An air cylinder's rear pin hangs below the two rails of a leg-training device in a welded bracket, and this is the bracket's side plate. Take the rail's underside and the front mounting tab as datum: the tabs, 18 mm wide and 21 mm high, are welded to the plate's outer face at 0 and 35 mm toward the knee, and an 8 x 24 mm beam end is welded to its inner face, centred 66 mm toward the knee and 79 mm down. The cylinder loads each side with up to 57 N along the rails at the beam's height. Between tabs and the frame's web there are 5 mm for the plate's thickness. The device tends to tip toward the toes, so weight at this end is welcome. Twenty a year.

The load makes 57 × 0.079 = 4.5 N m at the rail. On a plate 4 mm thick and 53 mm wide that is 2.4 MPa, so strength does not choose the material; weight does. In S235 the cheek weighs about 190 g, against 65 g in aluminium, and it sits where it helps the device to stand. Steel also welds simply, with tabs and beam made of it too.

It is a flat laser-cut outline without holes, since everything joins it by welding. The upper part is 53 mm wide and backs both tabs fully. Lower down, a tail runs 30 mm further toward the knee to meet the beam, with at least 4 mm of plate round the beam's end for the weld. At 4 mm thick it leaves 1 mm to the web.

The part in CadQuery (millimetres):

```python
"""Bracket cheek. x runs toward the toes and y up, both from the device's ankle axis: the rail's underside is at y = -64, and the middle of the front tab at x = -232."""

import cadquery as cq

CHEEK_T = 4
CHEEK = ((-276, -64), (-276, -127), (-306, -127), (-306, -163), (-249, -163), (-223, -136), (-223, -64))

result = cq.Workplane("XY").polyline(CHEEK).close().extrude(CHEEK_T)
```
